This end housing closes the back of a small stepper motor and holds its rear bearing; measured from its outer face (z = 0) toward the motor, the 20 × 6 mm bearing lies from z = 2.5 to 8.5 and pushes outward with up to 235 N, and the stator stack, 42 mm square with corners on a 50.59 mm circle, begins at z = 9 and must be coaxial with the bearing, since the rotor's air gap is 0.06 mm. Four M3 pan-head screws on a 31.04 mm square clamp the stack, with heads 5.6 × 2.4 mm that stay inside z = 0; an encoder housing sits on that face, located in a 13.5 mm hole and held by two M2 screws 23.5 mm apart. The windings' pins reach to z = 3.9, a plug hood from z = 2 to 8.9 leaves through one side (at z = 2 it is 10.6 mm wide at y = 21 and 13.5 mm at y = 18.5, and it widens toward the stack by 3° a side), and 20,000 are needed a year, within a 43 mm square.

Concentricity decides this part. I die cast it in A380 for the winding pocket and outline, then bore the bearing seat and a 50.6 mm register in one chucking. The register is cut in four corner lips, 2 mm high, that reach over the stack; the flats stay open.

The bearing's outer ring stands on a shoulder round the 13.5 mm hole. Its land, from 17.4 to 19.4 mm, takes 235 N over 58 mm², about 4 MPa.

The pocket has 3° of draft and a 3 mm floor, whose fillet clears the pins by about 0.5 mm. The M2 holes fall just outside the bearing seat, where the floor is too thin for them, so two ears rise to 5.6 mm and keep the 4.4 mm holes blind. Recesses of 6.4 × 2.6 mm sink the screw heads.

The side notch widens inward at 30° a side, so a pull on the plug seats the hood in it. It opens toward the stack, the way the die parts.

CAD program (CadQuery, mm):

```python
"""Rear bell."""

import math
import cadquery as cq

FRAME = 42.0
BOLT_SQUARE = 31.04
FRONT_L = 8.0
REAR_L = 9.0
BELL_CORNER_D = 54.4
BELL_CORNER_R = 1.0
REAR_EDGE_R = 0.7
BELL_DRAFT = 1.5
LIP_H = 2.0  # corner lips that centre the stack
LIP_GAP = 29.0
REGISTER_D = 50.6
SEAT_STOCK = 0.4  # the lips' ends are cast down to this height
SEAT_RELIEF = 0.1
LEAD_IN = 0.3
CORE_DRAFT = 3.0
POCKET_AF = 38.4
POCKET_CORNER_R = 2.0
POCKET_FILLET = 0.9
REAR_FLOOR = 3.0
BEARING_HUB_D = 24.0
BEARING_SEAT_D = 20.006  # the middle of 20 H6
REAR_HOLE_D = 13.5
EAR_D, EAR_TOP = 4.0, 5.6
NOTCH_DEPTH = 7.0
NOTCH_W = 10.8  # at the outside; it widens inward
NOTCH_WEDGE = 30.0
NOTCH_FROM = 14.5
TIE_HOLE_D = 3.4
TIE_RECESS_D, TIE_RECESS_H = 6.4, 2.6
SHEET = 0.5
STATOR_SHEETS = 32
POLES = 8
YOKE_AF = 37.0
ROTOR_SHEETS = 13  # in each half
MAGNET_T = 3.0
COLLAR_T = 0.5
BEARING_W = 6.0
ENC_MOUNT_SPAN = 23.5  # outside the rear bearing
ENC_MOUNT_D = 2.0
ENC_MOUNT_PITCH = 0.4
ENC_MOUNT_THREAD, ENC_MOUNT_DRILLED = 3.6, 4.4
STACK_L = STATOR_SHEETS * SHEET
BODY_L = FRONT_L + STACK_L + REAR_L
MIDDLE = -FRONT_L - STACK_L / 2
POLE_ANGLE = 360 / POLES
ROTOR_L = 2 * ROTOR_SHEETS * SHEET + MAGNET_T
BEARING_SPAN = ROTOR_L + 2 * COLLAR_T  # between the inner rings
REAR_SEAT = BODY_L + MIDDLE - BEARING_SPAN / 2 - BEARING_W  # from the rear face
EARS = [(-ENC_MOUNT_SPAN / 2, 0), (ENC_MOUNT_SPAN / 2, 0)]


def slope(degrees):
    return math.tan(math.radians(degrees))


def octagon(across_flats, corner_r):
    """One flat behind each pole."""
    radius = across_flats / 2 / math.cos(math.pi / POLES)
    return cq.Sketch().regularPolygon(radius, POLES, POLE_ANGLE / 2).vertices().fillet(corner_r)


def turned(points):
    """A solid of revolution about z from (radius, z) points."""
    return cq.Workplane("XZ").polyline(points).close().revolve(360, (0, 0, 0), (0, 1, 0))


def bell_outline(grown, corner_r):
    return (
        cq.Sketch()
        .rect(FRAME + grown, FRAME + grown)
        .circle((BELL_CORNER_D + grown) / 2, mode="i")
        .vertices()
        .fillet(corner_r)
    )


def bell_outside(length, edge_r):
    """The drafted block, up to the tops of the lips; FRAME wide where it meets the stack."""
    height = length + LIP_H
    top = bell_outline(2 * LIP_H * slope(BELL_DRAFT), BELL_CORNER_R)
    bottom = bell_outline(-2 * length * slope(BELL_DRAFT), BELL_CORNER_R - height * slope(BELL_DRAFT))
    return (
        cq.Workplane("XY")
        .placeSketch(bottom, top.moved(cq.Location(cq.Vector(0, 0, height))))
        .loft()
        .faces("<Z")
        .edges()
        .fillet(edge_r)
    )


def bell_casting(length, floor, hub_top, edge_r):
    """The bell as cast: block, corner lips, winding pocket, bearing hub and ears."""
    hub_h = hub_top - floor
    # Seat for the stack, open along the four flats
    seat_r = REGISTER_D / 2 - SEAT_STOCK
    seat_z = length + SEAT_STOCK
    seat_plane = cq.Workplane("XY", origin=(0, 0, seat_z))
    bell = (
        bell_outside(length, edge_r)
        .cut(cq.Solid.makeCone(seat_r, seat_r + LIP_H * slope(2 * CORE_DRAFT), LIP_H, cq.Vector(0, 0, seat_z)))
        .cut(seat_plane.rect(LIP_GAP, 2 * FRAME).extrude(LIP_H))
        .cut(seat_plane.rect(2 * FRAME, LIP_GAP).extrude(LIP_H))
    )
    # Pocket for the end turns
    depth = length + 1 - floor
    inset = depth * slope(CORE_DRAFT)
    mouth_af = POCKET_AF + 2 * slope(CORE_DRAFT)
    mouth = octagon(mouth_af, POCKET_CORNER_R)
    bottom = octagon(mouth_af - 2 * inset, POCKET_CORNER_R - inset)
    bell = bell.cut(
        cq.Workplane("XY", origin=(0, 0, floor))
        .placeSketch(bottom, mouth.moved(cq.Location(cq.Vector(0, 0, depth))))
        .loft()
    )
    # Bearing hub
    hub_r = BEARING_HUB_D / 2
    bell = bell.union(cq.Solid.makeCone(hub_r + hub_h * slope(CORE_DRAFT), hub_r, hub_h, cq.Vector(0, 0, floor)))
    ear_h = EAR_TOP - floor
    for x, y in EARS:
        bell = bell.union(
            cq.Solid.makeCone(EAR_D / 2 + ear_h * slope(CORE_DRAFT), EAR_D / 2, ear_h, cq.Vector(x, y, floor))
        )
    pocket_floor = cq.selectors.BoxSelector((-FRAME, -FRAME, floor - 0.01), (FRAME, FRAME, floor + 0.01))
    return bell.edges(pocket_floor).fillet(POCKET_FILLET)


def register_outline(length):
    """(radius, z) of the turned seat: lead-in, register, relief for the stack's edge, face."""
    top, r = length + LIP_H, REGISTER_D / 2
    return [
        (r + LEAD_IN, top),
        (r, top - LEAD_IN),
        (r, length + SEAT_STOCK + LEAD_IN),
        (r + SEAT_RELIEF, length + SEAT_STOCK),
        (r + SEAT_RELIEF, length),
    ]


def register(length):
    return turned([*register_outline(length), (0, length), (0, length + LIP_H)])


def notch_outline():
    """The hood's wedge, wider inside so that a pull on the plug seats it."""
    narrow = NOTCH_W / 2
    wide = narrow + (FRAME - YOKE_AF) / 2 * slope(NOTCH_WEDGE)
    side = [(wide, NOTCH_FROM), (wide, YOKE_AF / 2), (narrow, FRAME / 2), (narrow, FRAME / 2 + 1)]
    return [*side, *[(-x, y) for x, y in reversed(side)]]


def hood_notch():
    height = NOTCH_DEPTH + 1
    bottom = cq.Wire.makePolygon([cq.Vector(x, y, REAR_L - NOTCH_DEPTH) for x, y in notch_outline()], close=True)
    top = bottom.offset2D(height * slope(CORE_DRAFT), "intersection")[0].translate(cq.Vector(0, 0, height))
    return cq.Workplane(obj=cq.Solid.makeLoft([bottom, top], True))


seat, hole, hub_top = BEARING_SEAT_D / 2, REAR_HOLE_D / 2, REAR_SEAT + BEARING_W
bell = (
    bell_casting(REAR_L, REAR_FLOOR, hub_top, REAR_EDGE_R)
    .cut(register(REAR_L))
    .cut(hood_notch())
)
# Bearing seat with a shoulder for the outer ring; the hole centres the encoder base
bell = bell.cut(
    turned([
        (0, 0), (hole + LEAD_IN, 0), (hole, LEAD_IN), (hole, REAR_SEAT), (seat, REAR_SEAT),
        (seat, hub_top - LEAD_IN), (seat + LEAD_IN, hub_top), (0, hub_top),
    ])
)
bell = (
    bell.faces("<Z")
    .workplane(origin=(0, 0, 0))
    .rarray(BOLT_SQUARE, BOLT_SQUARE, 2, 2)
    .cboreHole(TIE_HOLE_D, TIE_RECESS_D, TIE_RECESS_H)
    # Blind M2 for the encoder base, in the ears beside the bearing seat
    .pushPoints(EARS)
    .hole(ENC_MOUNT_D - ENC_MOUNT_PITCH, ENC_MOUNT_DRILLED)
    .pushPoints(EARS)
    .hole(ENC_MOUNT_D, ENC_MOUNT_THREAD)
)

result = bell
```
